- Gives a robot mower's drive wheel its grip on grass, wet or dry, up a 25% slope.
- The wheel, from its inner face (z = 0) outward: 171 mm across at z 0, 170 at z 29.5, then a step down to 162 that runs on past z 32. It is glass-filled polypropylene.
- The axle runs 95 mm above the ground.
- The wheel arch has a radius of 110 mm and can shift 6 mm toward the wheel. Inside it, behind the wheel, stands a web that keeps dirt back; it is 102.2 mm from the axle and shifts with the arch.
- Peak torque 4 N m; up to 67 N of weight on one wheel.
- Must not come loose or turn on the wheel through years of sun and rain.
- 40,000 a year.

Grip on grass calls for soft lugs that dig in, and the joint has to hold without glue. A TPE that bonds to polypropylene is moulded straight over the wheel. At 4 N m the bond carries 4 / 0.0855 = 47 N over some 15,800 mm², which is next to nothing. The rubber also fills the wheel's step at z 29.5, so the tread can't slide inward.

The band is 32 mm wide and about 6 mm thick. Its lugs rise 3.5 mm more, to the 95 mm that the axle height asks for. That leaves 9 mm to the arch when it has shifted, but only 102.2 - 6 - 95 = 1.2 mm to the web behind the wheel, so the lugs can't be made any taller.

There are two rows of 20 lugs, offset by half a pitch, so one row bites while the other is between lugs. The offset also suits the mould. It parts at z 16, between the rows, and each row tapers slightly away from that plane and draws out of its own half.

CAD program (CadQuery, mm):

```python
"""Tread."""

import math
import cadquery as cq

AXLE_Z = 95

RIM_R = 81
BARREL_R = 85.5
TREAD_R = 91.5
LUGS = 20
LUG_TURN = 16
TREAD_W = 32

mid, edge = TREAD_W / 2, TREAD_W


def lug(end):
    sections = []
    for z, less in ((mid, 0), (end, 0.25)):
        corners = [(TREAD_R - 1, -3), (AXLE_Z, -1.4), (AXLE_Z, 1.4), (TREAD_R - 1, 3)]
        points = [cq.Vector(x - less, y - math.copysign(less, y), z) for x, y in corners]
        sections.append(cq.Wire.makePolygon(points, close=True))
    return cq.Solid.makeLoft(sections, True)


def around(shape, count, first=0.0):
    """Copies of a shape turned about the Z axis."""
    return (
        cq.Workplane("XY")
        .polarArray(0, first, 360, count)
        .eachpoint(lambda loc: shape.moved(loc))
    )


tread = (
    cq.Workplane("XZ")
    .polyline([
        (BARREL_R, 0),
        (TREAD_R - 0.3, 0),
        (TREAD_R, mid),
        (TREAD_R - 0.3, edge),
        (RIM_R - 0.143, edge),
        (RIM_R, 29.5),
        (BARREL_R - 0.5, 29.5),
    ])
    .close()
    .revolve(360, (0, 0, 0), (0, 1, 0))
    .union(around(lug(edge), LUGS, LUG_TURN))
    .union(around(lug(0), LUGS, LUG_TURN + 180 / LUGS))
)

result = tread
```
